Pupils handle a small quadcopter by its top, and this cover protects the electronics and shows which end is the nose. Datum: the middle of the circuit board's upper face, nose to -x, z up.

- The board is 1 mm thick. It offers 2.4 mm holes at (±23.2, ±10.8) and slots of 5.6 x 2.6 mm, long side along x, at (4.3, ±16.3).
- Screws with 5 mm washers stand at (±20, ±20).
- Motor connectors at x ±12.3 lie along the board's side edges, from y ±15.9 outward. They are 7.6 mm wide and 3.4 mm high, and their plugs come in from the sides.
- The radio module is 3.1 mm high and reaches x -25.
- Propellers of 26.5 mm radius turn about (±45, ±45).
- Fingers must reach a battery plug under the tail, its top at z -5.7.
- Height: 18 mm above the board at most.
- It comes off without tools. Glossy finish; two-part tools, no side actions; 10,000 a year.

A glossy shell that snaps on suits injection-moulded ABS, here with a 1.1 mm wall.

The shell is about 80 mm long and rises some 13 mm above the board. A long, low nose and a steep, faceted tail tell the pupil which way it points.

It stands on the board's upper face. Four pegs locate it, each a cross of two webs 2.2 mm wide and 0.45 mm thick: their diagonal is 2.25 mm in the 2.4 mm holes. Two hooks pass through the slots, and their barbs catch 0.2 mm under the board, 0.75 mm beyond the slot's edge. The barbs point outward past the skin, so the mould forms them without slides.

Notches in the lower edge are 3.8 mm high and clear the connectors by 0.4 mm. Scallops of about 4.5 mm radius leave 2 mm round the screws' washers. At the tail the edge stops 1 mm below the board's upper face, which leaves the battery plug free for two fingers.

The glossy finish sets the pegs' shape. Plain pegs of 1 x 2 mm would need ribs 1.2 mm thick where they meet the 1.1 mm roof, against some 0.65 mm (60% of the wall) at most, and sink marks would show above them. The webs' 0.45 mm at the peg's tip grows with their draft to 0.65 mm at the roof. One such web alone would have a tenth of the plain peg's stiffness along x, so a second crosses it. Both run up to the roof, so that the core can draw.

The part in CadQuery (millimetres):

```python
"""Canopy. The board's upper face, z = 0 in the brief, lies at z = 31.5 here."""

import math
import cadquery as cq

DRAFT = 0.75
LEAN = math.tan(math.radians(DRAFT))
SHUT_OFF = 3  # the lean of edges along which a mould's halves shut on each other
SHUT_LEAN = math.tan(math.radians(SHUT_OFF))
POST_PITCH = 40
POST_TOP = 28
DAMPER_HEAD = 2.8
DAMPER_SQUEEZE = 0.3
BOARD_Z, BOARD_T = POST_TOP + DAMPER_HEAD - DAMPER_SQUEEZE, 1
BOARD_TOP = BOARD_Z + BOARD_T
BOARD_X = 25.5
BOARD_Y = 20.5
CANOPY_WALL, KNUCKLE_Z, KNUCKLE_BLEND, FLANK_LEAN, SKIRT_LEAN, CREASE_R = 1.1, 36.5, 1, 20, 1.5, 1.6
NOSE_X, NOSE_R, TAIL, TAIL_R = -45.8, 2.5, (34.5, 8), 6
CANOPY_PLAN = [(NOSE_X, 10.2), (-34, 13.4), (-23, 15.7), (-12, 16.9), (0, 17.3), (10, 17.3), (20, 17), (29.8, 16.2)]
CANOPY_TOP = [(-49, 39.4), (-34, 41.5), (-13, 43.7), (0, 44.5), (10, 44.8), (17.5, 44.5), (24, 42.8), (30, 39.2), (34, 34.8), (36.5, 30)]
NOSE_RIM = [(-48, 37.2), (-38, 38.4), (-30, 39.2), (-26.2, 37.6), (-24.6, 34.5)]
LEG_X, SCALLOP_R, NOTCH_X, NOTCH_Z, NOTCH_R, SKIRT_X, TAIL_RIM = (22.3, 24.3), 4.5, 20.5, 35.3, 1, 7.6, 30.5
HOOK_X, HOOK_L, HOOK_Z, HOOK_OUT, HOOK_GAP = 4.3, 4.6, 28.3, 0.75, 0.2
SLOT_W = 2.6
SLOT_Y = 16.3
PEG_X = 23.2
PEG_Y = 10.8
PEG_W = 2.2
PEG_T = 0.45  # with draft 0.65 at the roof, 60% of the wall, against sink marks
PEG_Z = 30.3
PEG_ARCH = 33.5


def side_fillet(side, end, normal, radius):
    """The fillet between an end of the side's curve and a straight edge with the given inward normal: its place along the curve, and its arc."""
    corner, near, far = side.positionAt(end), end, 0.5
    for _ in range(40):
        place = (near + far) / 2
        inward = side.tangentAt(place).cross(cq.Vector(0, 0, 1))
        centre = side.positionAt(place) + inward * radius
        if (centre - corner).dot(normal) < radius:
            near = place
        else:
            far = place
    middle = centre - (inward + normal).normalized() * radius
    return place, cq.Edge.makeThreePointArc(side.positionAt(place), middle, centre - normal * radius)


def canopy_plan(z, inset):
    """The canopy's outline at a height, drawn in by inset: flanks that lean above the knuckle, a blunt nose, and a tail of three facets."""
    rise = z - KNUCKLE_Z
    skirt = rise * math.tan(math.radians(SKIRT_LEAN)) + inset
    flank = skirt + (rise + math.hypot(rise, KNUCKLE_BLEND)) / 2 * math.tan(math.radians(FLANK_LEAN - SKIRT_LEAN)) + inset * 0.05
    side = [(x, y - flank) for x, y in CANOPY_PLAN]
    side = [(side[0][0] + skirt, side[0][1] + skirt / 4), *side[1:]]
    facet = (TAIL[0] - side[-1][0]) / (CANOPY_PLAN[-1][1] - TAIL[1])
    side[-1] = (side[-1][0] + facet * flank - skirt * math.hypot(1, facet), side[-1][1])
    tail = cq.Vector(TAIL[0] - skirt, TAIL[1] - skirt * (math.hypot(1, facet) - 1) / facet, z)
    right = cq.Edge.makeSpline([cq.Vector(x, y, z) for x, y in side])
    tail_normal = (tail - right.positionAt(1)).normalized().cross(cq.Vector(0, 0, 1))
    start, nose_arc = side_fillet(right, 0, cq.Vector(1, 0, 0), NOSE_R - inset)
    end, tail_arc = side_fillet(right, 1, tail_normal, TAIL_R - inset)
    half = [
        nose_arc,
        right.trim(right.paramAt(start), right.paramAt(end)),
        tail_arc,
        cq.Edge.makeLine(tail_arc.endPoint(), tail),
    ]
    nose = nose_arc.endPoint()
    return cq.Wire.assembleEdges([
        *half,
        cq.Edge.makeLine(tail, cq.Vector(tail.x, -tail.y, z)),
        *[edge.mirror("XZ") for edge in reversed(half)],
        cq.Edge.makeLine(cq.Vector(nose.x, -nose.y, z), nose),
    ])


def canopy_body(inset):
    """The solid under the canopy's skin, or with an inset the room inside it."""
    roof = cq.Edge.makeSpline([cq.Vector(x, y, 0) for x, y in CANOPY_TOP])
    line = [roof.positionAt(k / 16) + roof.tangentAt(k / 16).cross(cq.Vector(0, 0, 1)) * inset for k in range(17)]
    low, high = HOOK_Z - 0.5 - inset, KNUCKLE_Z + 10
    under_roof = (
        cq.Workplane("XZ")
        .spline([(p.x, p.y) for p in line])
        .lineTo(line[-1].x, low - 1)
        .lineTo(line[0].x, low - 1)
        .close()
        .extrude(BOARD_Y, both=True)
    )
    loft = cq.Solid.makeLoft([canopy_plan(low + (high - low) * k / 8, inset) for k in range(9)])
    body = cq.Workplane(obj=loft).clean().intersect(under_roof)
    body = body.faces(">Z").edges().fillet(CREASE_R - inset)
    # A scallop in the flank beside each screw
    cone = cq.Solid.makeCone(SCALLOP_R + inset - 0.2, SCALLOP_R + inset + 0.2, high - low)
    scallops = (
        cq.Workplane("XY", origin=(0, 0, low - 1))
        .rarray(POST_PITCH, POST_PITCH, 2, 2)
        .eachpoint(lambda loc: cone.moved(loc), True)
    )
    return body.cut(scallops)


def canopy_rim(reach=70):
    """All that lies under the canopy's lower edge, seen from the side: the nose arch, the notches for the sockets, and the hooks."""
    hook, lean = (HOOK_X - HOOK_L / 2, HOOK_X + HOOK_L / 2), (BOARD_TOP - HOOK_Z) * SHUT_LEAN
    under = cq.Workplane("XZ").spline(NOSE_RIM)
    for x, z in [(-LEG_X[1], BOARD_TOP), (-LEG_X[0], BOARD_TOP), (-NOTCH_X, NOTCH_Z), (-SKIRT_X - 0.3, NOTCH_Z), (-SKIRT_X, BOARD_TOP),
                 (hook[0], BOARD_TOP), (hook[0] + lean, HOOK_Z), (hook[1] - lean, HOOK_Z), (hook[1], BOARD_TOP),
                 (SKIRT_X, BOARD_TOP), (SKIRT_X + 0.3, NOTCH_Z), (NOTCH_X, NOTCH_Z), (LEG_X[0], BOARD_TOP), (BOARD_X + 0.5, BOARD_TOP), (BOARD_X + 2, TAIL_RIM),
                 (reach, TAIL_RIM), (reach, 0), (-reach, 0), (-reach, NOSE_RIM[0][1])]:
        under = under.lineTo(x, z)
    under = under.close().extrude(BOARD_Y, both=True)
    return under.edges("|Y").filter(lambda e: abs(e.Center().z - NOTCH_Z) < 0.01).fillet(NOTCH_R)


def canopy_barbs():
    """A barb on each hook, which catches under the board."""
    root, tip, catch = SLOT_Y + SLOT_W / 2 - 0.6, SLOT_Y + SLOT_W / 2 + HOOK_OUT, BOARD_Z - HOOK_GAP
    return (
        cq.Workplane("YZ", origin=(HOOK_X, 0, 0))
        .polyline([(root, catch), (root, HOOK_Z + 0.3), (tip, HOOK_Z + 0.3), (tip, catch)])
        .close()
        .extrude(HOOK_L / 2 - 0.3, both=True)
        .mirror("XZ", union=True)
    )


def canopy_lead_ins():
    """What is bevelled off each hook and its barb, so that it finds its slot."""
    edge = SLOT_Y + SLOT_W / 2
    foot, head = cq.Vector(edge - 0.5, HOOK_Z), cq.Vector(edge + HOOK_OUT, BOARD_Z - HOOK_GAP - 0.5)
    low, high = foot - (head - foot) * 0.1, head + (head - foot) * 0.1
    return (
        cq.Workplane("YZ", origin=(HOOK_X, 0, 0))
        .polyline([(low.x, low.y), (high.x + (high.y - low.y) * SHUT_LEAN, low.y), (high.x, high.y)])
        .close()
        .extrude(HOOK_L / 2 + 0.1, both=True)
        .mirror("XZ", union=True)
    )


def canopy_pegs():
    """Four ribs across the flanks, each crossed by a second web and ending in a pointed peg that stands in a hole of the board."""
    inner, outer, top = PEG_Y - PEG_W / 2, PEG_Y + PEG_W / 2, KNUCKLE_Z + 10
    height, lean = top - PEG_Z, math.tan(math.radians(0.5))
    root = PEG_T / 2 + height * lean
    blade = (
        cq.Workplane("XZ", origin=(PEG_X, 0, PEG_Z))
        .polyline([(-PEG_T / 2, 0), (PEG_T / 2, 0), (root, height), (-root, height)])
        .close()
        .extrude(BOARD_Y, both=True)
    )
    # The second web of each peg, along x and up to the roof
    web = (
        cq.Workplane("XY", origin=(PEG_X, PEG_Y, PEG_Z))
        .rect(PEG_W - 0.8, PEG_T)
        .workplane(offset=0.5)
        .rect(PEG_W, PEG_T + 2 * 0.5 * lean)
        .workplane(offset=height - 0.5)
        .rect(PEG_W + 2 * height * LEAN, 2 * root)
        .loft(ruled=True)
    )
    return (
        cq.Workplane("YZ")
        .polyline([(inner + 0.4, PEG_Z), (outer - 0.4, PEG_Z), (outer, PEG_Z + 0.5), (outer + 0.03, PEG_ARCH - 0.6), (outer + 0.6, PEG_ARCH), (BOARD_Y, PEG_ARCH), (BOARD_Y, top),
                   (inner - height * LEAN, top), (inner, PEG_Z + 0.5)])
        .close()
        .extrude(BOARD_X, both=True)
        .intersect(blade)
        .union(web)
        .mirror("XZ", union=True)
        .mirror("YZ", union=True)
    )


skin = canopy_body(0)
pegs = canopy_pegs()
room = canopy_body(CANOPY_WALL).cut(pegs)
under = canopy_rim().cut(pegs)
canopy = skin.cut(room).cut(under).union(canopy_barbs()).cut(canopy_lead_ins())

result = canopy
```
